In a geared joint actuator this part brings the output's angle back to a sensor chip on the axis at the motor end, through a hollow shaft that spins round it at up to 4,100 rpm. Measured along the axis from the output link's outer face, the link holds it in a 2.97 mm hole from 1 to 4 mm, the shaft's bore is 4.5 mm at its narrowest, and a bronze bush of 3.05 mm bore in the shaft supports it from 102 to 106 mm. It carries a ring magnet, 6 mm outside, 2 mm inside and 3 mm long, from 107.3 to 110.3 mm, whose field it must not disturb; 40 a year.

The rod must turn exactly with the link and be invisible to the magnet's field. Stainless 303 is practically non-magnetic, and it turns easily.

The body is ground to 3 mm. In the link's 2.97 mm hole that is a press fit with 0.03 mm of interference, so the angle has no play. In the bush the same diameter runs with 0.05 mm of play. The shaft slides round it there at only 0.64 m/s, which oiled bronze stands well. In the narrowest part of the shaft 0.75 mm stays free on each side, enough for a slender rod held at both ends.

The far end is turned down to a spigot 1.97 mm across and 3 mm long. Its shoulder at 107.3 mm sets the magnet's height under the chip, and the 0.03 mm of play takes adhesive. The rod is 109.3 mm long overall. The spigot's tip is chamfered to start the magnet, and the foot to start the press fit. A square 3 mm edge would catch on the link's 2.97 mm hole, whose mouth is square too, and would shave off the metal that should grip it. The foot's chamfer of 0.3 mm brings its end down to 2.4 mm, which enters freely, and leaves 2.7 mm of the hole's 3 mm length to hold it.

The model, in build123d:

```python
"""Encoder rod."""

import math
from build123d import *

CAN_END = 112.5
BOND = 0.03  # play of the magnet on its spigot, which takes adhesive
MAGNET_BORE = 2
MAGNET_Z = CAN_END - 5.2
MAGNET_END = CAN_END - 2.2
ROD_Z = 1
SENSE_ROD_D = 3
ROD_SECTION = [(0, ROD_Z), (SENSE_ROD_D, ROD_Z, 0.3), (SENSE_ROD_D, MAGNET_Z), (MAGNET_BORE - BOND, MAGNET_Z), (MAGNET_BORE - BOND, MAGNET_END, 0.3), (0, MAGNET_END)]


def rounded_corner(before, corner, after):
    """Start, middle and end of the arc at a corner (x, y, radius)."""
    p = Vector(corner[:2])
    if len(corner) < 3:
        return p, p, p
    a, b = (Vector(before[:2]) - p).normalized(), (Vector(after[:2]) - p).normalized()
    half, r = math.radians(a.get_angle(b)) / 2, corner[2]
    return p + a * (r / math.tan(half)), p + (a + b).normalized() * (r / math.sin(half) - r), p + b * (r / math.tan(half))


def profile(points, plane=Plane.XY):
    """A sketch through corners (x, y) or (x, y, radius)."""
    if sum(a[0] * b[1] - a[1] * b[0] for a, b in zip(points, points[1:] + points[:1])) < 0:
        points = points[::-1]
    arcs = [rounded_corner(points[k - 1], p, points[(k + 1) % len(points)]) for k, p in enumerate(points)]
    with BuildSketch(plane) as sketch:
        with BuildLine():
            for k, (start, middle, end) in enumerate(arcs):
                if (start - arcs[k - 1][2]).length > 1e-6:
                    Line(arcs[k - 1][2], start)
                if (end - start).length > 1e-6:
                    ThreePointArc(start, middle, end)
        make_face()
    return sketch.sketch


def chamfered(section):
    """A turned section as points (radius, z), with its chamfers cut."""
    corners, points = [Vector(p[0] / 2, p[1]) for p in section], []
    for k, p in enumerate(corners):
        near = (corners[k - 1], corners[(k + 1) % len(corners)])
        points += [p + (q - p).normalized() * section[k][2] for q in near] if len(section[k]) > 2 else [p]
    return [(p.X, p.Y) for p in points]


def revolve_z(section, mode=Mode.ADD):
    revolve(profile(chamfered(section), Plane.XZ), Axis.Z, mode=mode)


with BuildPart() as rod:
    revolve_z(ROD_SECTION)

result = rod.part
```
